- Links a carrier inside a closed box to the table outside, through two slots.
- Datum: slide centreline, table mid-length, machine base.
- Carrier: seat at height 53, 22 mm wide, between walls at y ±27; M4 threads at x ±7.75, y -9 and 15; dowels at x ±7.75, y 7.
- Table: underside at 72; M5 screws at x ±17.5, y ±15; dowels at x -17.5, y ±6. A bracket 20 mm wide under its right side, with screw heads, hangs 3.2 mm down.
- Slots: 9 mm wide at x ±17.5.
- Cover between them: underside at 66.5, with a 6 mm rib down to 58.5. A hand's 200 N makes it sag about 1 mm.
- Under each slot a strip 0.5 mm thick rises at 37 degrees, both ways, through y ±17, height 54.5. Rollers below reach 55.5. Strips and rollers begin at x ±11.5. No contact.
- Load: 120 N down; 1,760 N along y at height 88.
- 300 a year.

The saddle threads between a cover that can sag and strips that rise toward both ends. It is milled from 6061-T6 plate in two set-ups and anodised.

Its bridge lies between heights 58 and 64, 2.5 mm under the cover. A channel 8.5 mm wide, with its floor at 56, gives the rib the same room. A 22 mm keel reaches down to the carrier between the rollers.

Length is set by the strips: at 40 mm the lower end edges clear them by about 0.7 mm. Two 8 mm legs leave 0.5 mm a side in the slots. Being long in the direction of thrust, they are lightly stressed: 880 x 24 x 20 / 33,000 = 13 MPa at the root, with the screw holes taken off the section.

The M5 threads run the legs' full 14 mm. A notch 21 mm long and 4 mm deep in the right leg takes the bracket. Counterbores sink the M4 heads below the cover's path.

CAD program (CadQuery, mm):

```python
"""Saddle. Passes under the centre cover and over the strips; its legs rise through the slots.

z = 0 is the bridge's underside, 58 above the machine base.
"""

import math
import cadquery as cq

CLEAR = {3: 3.4, 4: 4.5, 5: 5.5, 6: 6.4}
DOWEL_D = 3
DOWEL_DEPTH = 5.5
DOWEL_PILOT = 2.8
DOWEL_PILOT_DEPTH = 6.2
TIGHT, SLIP = DOWEL_D - 0.02, DOWEL_D + 0.03  # a dowel is pressed into one piece, and slips into the next
LEAD_IN = 0.3
SIDES = (-1, 1)


def pair(x, y):
    """A point and its mirror image across the slide's middle."""
    return [(side * x, y) for side in SIDES]


def four(x, y):
    return pair(x, -y) + pair(x, y)


BODY_H = 68
TABLE_TOP = 88
LIP_T = 1.5
DECK = BODY_H - LIP_T  # the cover's underside
SLOT_X = 17.5
RIB_W = 6
RIB_H = 8
RIB_SIDE_GAP, SAG_GAP = 1.25, 2.5  # the saddle passes this far beside the cover's rib, and this far below cover and rib
CARRIER_Z = 33
CARRIER_W = 22
CARRIER_T = 20
RIB_WAY_W, RIB_WAY_Z = RIB_W + 2 * RIB_SIDE_GAP, DECK - RIB_H - SAG_GAP
SADDLE_Z, SADDLE_L, LEG_W = 58, 40, 8
SADDLE_T, KEEL_H = DECK - SAG_GAP - SADDLE_Z, SADDLE_Z - CARRIER_Z - CARRIER_T
STACK_X, STACK_BOLT_Y, STACK_DOWEL_Y = 7.75, (-9, 15), 7
TABLE_T = 16
TABLE_R = 2
TABLE_BOLT_Y = 15
TABLE_Z = TABLE_TOP - TABLE_T
LEG_H, LEG_DOWEL_Y = TABLE_Z - SADDLE_Z, 6
NOTCH_L = 21
NOTCH_DEPTH = 4
SADDLE_BORES = [p for y in STACK_BOLT_Y for p in pair(STACK_X, y)]
LEG_TAPS = four(SLOT_X, TABLE_BOLT_Y)
STACK_DOWELS = pair(STACK_X, STACK_DOWEL_Y)
LEG_DOWELS = [(-SLOT_X, way * LEG_DOWEL_Y) for way in SIDES]

ON_FLOOR = (True, True, False)


def drill_point(d):
    return d / 2 / math.tan(math.radians(59))


def dowel_hole(fit):
    """The solid to cut for a dowel, its mouth at the origin and its point downwards."""
    return (
        cq.Workplane("XZ")
        .polyline([
            (0, 0),
            (fit / 2 + LEAD_IN, 0),
            (fit / 2, -LEAD_IN),
            (fit / 2, -DOWEL_DEPTH),
            (DOWEL_PILOT / 2, -DOWEL_DEPTH),
            (DOWEL_PILOT / 2, -DOWEL_PILOT_DEPTH),
            (0, -DOWEL_PILOT_DEPTH - drill_point(DOWEL_PILOT)),
        ])
        .close()
        .revolve(360, (0, 0), (0, 1))
    )


saddle = (
    cq.Workplane("XY")
    .box(2 * SLOT_X + LEG_W, SADDLE_L, LEG_H, centered=ON_FLOOR)
    .edges("|Z")
    .fillet(TABLE_R)
)
saddle = saddle.cut(
    cq.Workplane("XY", origin=(0, 0, SADDLE_T)).box(2 * SLOT_X - LEG_W, SADDLE_L, LEG_H, centered=ON_FLOOR)
)
# the keel, between the low rollers
saddle = saddle.union(
    cq.Workplane("XY", origin=(0, 0, -KEEL_H)).box(CARRIER_W, SADDLE_L, KEEL_H, centered=ON_FLOOR)
)
saddle = saddle.cut(
    cq.Workplane("XY", origin=(0, 0, RIB_WAY_Z - SADDLE_Z)).box(RIB_WAY_W, SADDLE_L, LEG_H, centered=ON_FLOOR)
)
# room for the bracket under the table
saddle = saddle.cut(
    cq.Workplane("XY", origin=(SLOT_X, 0, LEG_H - NOTCH_DEPTH)).box(LEG_W, NOTCH_L, NOTCH_DEPTH, centered=ON_FLOOR)
)

saddle = (
    saddle.copyWorkplane(cq.Workplane("XY", origin=(0, 0, SADDLE_T)))
    .pushPoints(SADDLE_BORES)
    .cboreHole(CLEAR[4], 8, 4.4, SADDLE_T + KEEL_H)
)
saddle = (
    saddle.copyWorkplane(cq.Workplane("XY", origin=(0, 0, LEG_H)))
    .pushPoints(LEG_TAPS)
    .hole(5, LEG_H)
)

stack_dowel = dowel_hole(SLIP).rotate((0, 0, 0), (1, 0, 0), 180)
for x, y in STACK_DOWELS:
    saddle = saddle.cut(stack_dowel.translate((x, y, -KEEL_H)))
leg_dowel = dowel_hole(TIGHT)
for x, y in LEG_DOWELS:
    saddle = saddle.cut(leg_dowel.translate((x, y, LEG_H)))

result = saddle
```
